Wanted: a seat for the plain bushes in a rig's folding legs. Each pivot turns on a 35 mm pin in a wrapped bush, 39 outside and 30 long, that is pressed in after painting. The plates that carry these pivots are welded steel, 10 or 12 mm thick, so they can't hold a bush by themselves.

The worst place is the upright pin at the leg's root, where two bushes 165 apart take the whole leg. With 14.4 kN on the foot, 1,049 from the pin, each bush sees 92 kN. In the 12 mm plate there, a slot runs round the pin, and its inner edge is 44 from the pin's axis. Leave sound plate between. Slow movement, mud and rain. One leg has four seats like this, which makes 320 a year.

A bush 30 long in a 12 mm plate would hang out of it by more than half, so the seat becomes a ring as long as the bush: 30. I turn it from S355, which welds to the plates without preheating at this size.

The bore is 39 for the bush. It is finished after the ring is welded in, because the seam shrinks it and a wrapped bush takes its roundness from its seat. The outside is 60. That gives a wall of 10.5, stiff enough to bore true after welding, and leaves about 14 of plate before the slot.

At 92 kN the bush carries 92,000 / (35 × 30) = 88 MPa over its full length, at slow movement. Chamfers of 0.5 at both ends lead the bush in. One ring serves both plate thicknesses, so all 320 come from one lathe set-up.

The model, in FreeCAD:

```python
"""Pivot boss."""

import FreeCAD as App
import Part
from FreeCAD import Vector

BUSH = {30: (34, 30), 35: (39, 30), 40: (44, 40)}  # ISO 3547 wrapped bushes: seat, length
LEG_PIN = 35
PIVOT_BOSS = 60


def sleeve(outer, inner, length, edge=1):
    part = Part.makeCylinder(outer / 2, length).cut(Part.makeCylinder(inner / 2, length))
    rims = [e for e in part.Edges if isinstance(e.Curve, Part.Circle)]
    return part.makeChamfer(edge, rims)


result = sleeve(PIVOT_BOSS, *BUSH[LEG_PIN], 0.5)
Part.show(result)
```
